- Job: the right front leg of a quadcopter's cage; it guards the FPV camera and carries roof and nose bumper.
- Datum: craft centre on the ground; x aft, y right, z up.
- M3 from below: (-26.3, 26.8) at a plate face z = 14.5, and (-51.7, 14) at a plate face z = 6.
- M3 from above: (-44.7, 15) through the bumper, whose underside is at z = 37.5; and (-30.6, 14.3) through bumper and roof plate.
- Roof plate: z = 35.5 to 37.5, front edge x = -34.2, side edge y = 17.6.
- Camera: 20 wide, centred, tilting about x = -47, z = 20. A soft insert fills the cheek's side opening and holds the pivot; its skin is 1.2 thick, flush with y = 17.6 back to x = -42; from there it flares out to the leg, as far as y = 26.6.
- Beside the foot a stop block begins at y = 30.1.
- Hard landing: about 26 N down. Crashes add side knocks.
- 1,500 a year.

Four M3 screws end in this piece and it takes the crashes, so it is milled from 7075-T6 and anodised.

The camera leaves room outboard of y = 10, so the cheek is a 6 mm frame from y = 11.6 to 17.6 round an open window for the soft insert. A leg slopes from its rear edge out to the arm screw. At the foot the leg is 6 × 7 mm. The 26 N landing load, taken at the roof screw 12 mm inboard of the foot's centre and 4 mm ahead of it, makes only about 10 MPa of bending there, so the thread sets the size: it leaves at least 1.4 mm of wall at the foot.

The chin screw's boss stops at y = 16.4, which leaves the 1.2 mm for the insert's skin. Its thread runs right through, so the tap has a free exit. The rear of the top rail is cut down to z = 35.5. The roof plate then lies flush with the front of the rail, and the bumper bears on one level.

The part in FreeCAD (millimetres):

```python
"""Right cheek."""

import FreeCAD as App
import Part
from FreeCAD import Vector
from math import atan2, cos, degrees, radians, sin, tan

MOTOR_X, MOTOR_Y = 80.5, 82
ARM_ANGLE = degrees(atan2(MOTOR_Y, MOTOR_X))
CORNERS = [(-1, -1), (-1, 1), (1, 1), (1, -1)]  # front left, front right, rear right, rear left
BOTTOM_Z = 3.5
BOTTOM_T = 2.5
ARM_T = 6
MID_T = 2.5
TOP_T = 2
ARM_Z = BOTTOM_Z + BOTTOM_T
DECK_Z = ARM_Z + ARM_T  # the face that motors and middle plate stand on
MID_Z = DECK_Z + MID_T
TOP_Z = 35.5
ROOF_Z = TOP_Z + TOP_T
BODY_HALF = 17.6
M3 = 3
OUTER_BOLT = 37.5
NOSE_X = -55
CHIN_BOLT = (-51.7, 14)
BLOCK_Z = 18.6
NOSE_BOLTS = [(-44.7, 15), (-30.6, 14.3)]
LEG_BEVEL = 0.9
CHEEK_IN = 11.6
CHEEK_FRONT = [(NOSE_X, ARM_Z), (-56.3, 15), (-56.3, 19), (-50.3, 31.5), (-48.3, ROOF_Z)]
CHEEK_WINDOW = [(-47.3, ARM_Z), (-47.3, 8.2, 0.8), (-53.7, 8.2, 2.1), (-53.7, 18.2, 4), (-47.2, 31.5, 3), (-39, 31.2, 12), (-33, 29)]
CHEEK_REAR_X, CHEEK_STEP_X = -26.7, -36.4
CHEEK_BOSS = (-48.7, 14.2, 16.4)  # rear x, top z, outer y
CHEEK_LEG = [(MID_Z, -29.2, -23.2, 23, 30), (17.4, -29.2, -23.2, 23, 30), (BLOCK_Z, -30.6, -23.2, 23, 30), (23, -31.9, -23.9, 22, 28.3), (29, -33.6, -25.2, 16.5, 24.6), (ROOF_Z, -36.2, CHEEK_REAR_X, 15, 19.9)]
CHEEK_FLARE = [(31.3, -42, -33.4, 21.2), (ROOF_Z, -40, -35.3, 19.6)]  # z, x from, x to, y at the leg
SEAT_PLAY = 0.1
FOOT_THREAD = 5.8
CHIN_THREAD = 9
NOSE_THREADS = (7.4, 7.6)


def outline(points, plane):
    """A polygon on a plane; a third number rounds that corner."""
    corners = [plane(*p[:2]) for p in points]
    count = len(points)
    starts, ends, arcs = [], [], []
    for i, p in enumerate(corners):
        if len(points[i]) < 3:
            starts.append(p)
            ends.append(p)
            arcs.append(None)
            continue
        radius = points[i][2]
        a = (corners[i - 1] - p).normalize()
        b = (corners[(i + 1) % count] - p).normalize()
        half = a.getAngle(b) / 2
        start = p + a * (radius / tan(half))
        end = p + b * (radius / tan(half))
        middle = p + (a + b).normalize() * (radius / sin(half) - radius)
        starts.append(start)
        ends.append(end)
        arcs.append(Part.Arc(start, middle, end).toShape())
    edges = []
    for i in range(count):
        if arcs[i]:
            edges.append(arcs[i])
        edges.append(Part.LineSegment(ends[i], starts[(i + 1) % count]).toShape())
    return Part.Wire(edges)


def level(z):
    return lambda x, y: Vector(x, y, z)


def side_plane(y):
    """Outlines are x, z."""
    return lambda x, z: Vector(x, y, z)


def on_arm(u, v=0):
    """A point of the rear right arm in the frame's x and y."""
    c, s = cos(radians(ARM_ANGLE)), sin(radians(ARM_ANGLE))
    return (u * c - v * s, u * s + v * c)


def four(x, y):
    return [(sx * x, sy * y) for sx, sy in CORNERS]


def leg_section(z, x0, x1, y0, y1):
    b = LEG_BEVEL
    return outline([(x0, y0), (x1, y0), (x1, y1 - b), (x1 - b, y1), (x0 + b, y1), (x0, y1 - b)], level(z))


OUTER_HOLES = four(*on_arm(OUTER_BOLT))
OUT = Vector(0, 1, 0)

boss_x, boss_z, boss_y = CHEEK_BOSS
frame = [*CHEEK_FRONT, (CHEEK_REAR_X, ROOF_Z), (CHEEK_REAR_X, CHEEK_WINDOW[-1][1]), *CHEEK_WINDOW[::-1]]
pillar = CHEEK_WINDOW[2][0]
boss = [(NOSE_X + 0.5, ARM_Z), (NOSE_X + 0.5, boss_z + 2.2), (pillar, boss_z + 2.2), (pillar, boss_z, 2.1), (boss_x, boss_z, 2), (boss_x, ARM_Z)]

cheek = Part.Face(outline(frame, side_plane(CHEEK_IN))).extrude(OUT * (BODY_HALF - CHEEK_IN))
cheek = cheek.fuse(Part.Face(outline(boss, side_plane(CHEEK_IN))).extrude(OUT * (boss_y - CHEEK_IN))).removeSplitter()

# the leg's foot is upright, with a front that leans forward below the block's top
foot = Part.Face(leg_section(*CHEEK_LEG[0])).extrude(Vector(0, 0, BLOCK_Z - MID_Z))
lean = Vector(CHEEK_LEG[2][1] - CHEEK_LEG[1][1], 0, BLOCK_Z - CHEEK_LEG[1][0])
foot = foot.fuse(Part.Face(leg_section(*CHEEK_LEG[1])).extrude(lean)).removeSplitter()
leg = Part.makeLoft([leg_section(*row) for row in CHEEK_LEG[2:]], True, True)
cheek = cheek.fuse(foot.fuse(leg)).removeSplitter()

flare = Part.makeLoft([outline([(x0, BODY_HALF - 1), (x1 + 1, BODY_HALF - 1), (x1 + 1, y), (x1, y), (x0, BODY_HALF)], level(z)) for z, x0, x1, y in CHEEK_FLARE], True, True)
cheek = cheek.fuse(flare).removeSplitter()

seat = [(CHEEK_STEP_X, ROOF_Z + 1), (CHEEK_STEP_X, TOP_Z, 2.1), (0, TOP_Z), (0, ROOF_Z + 1)]  # for the top plate
cheek = cheek.cut(Part.Face(outline(seat, side_plane(0))).extrude(OUT * (BODY_HALF + SEAT_PLAY)))
for (x, y), z, depth in zip(NOSE_BOLTS, (ROOF_Z, TOP_Z), NOSE_THREADS):
    cheek = cheek.cut(Part.makeCylinder(M3 / 2, depth, Vector(x, y, z - depth)))
for (x, y), z, depth in ((OUTER_HOLES[1], MID_Z, FOOT_THREAD), (CHIN_BOLT, ARM_Z, CHIN_THREAD)):
    cheek = cheek.cut(Part.makeCylinder(M3 / 2, depth, Vector(x, y, z)))

result = cheek.removeSplitter()
Part.show(result)
```
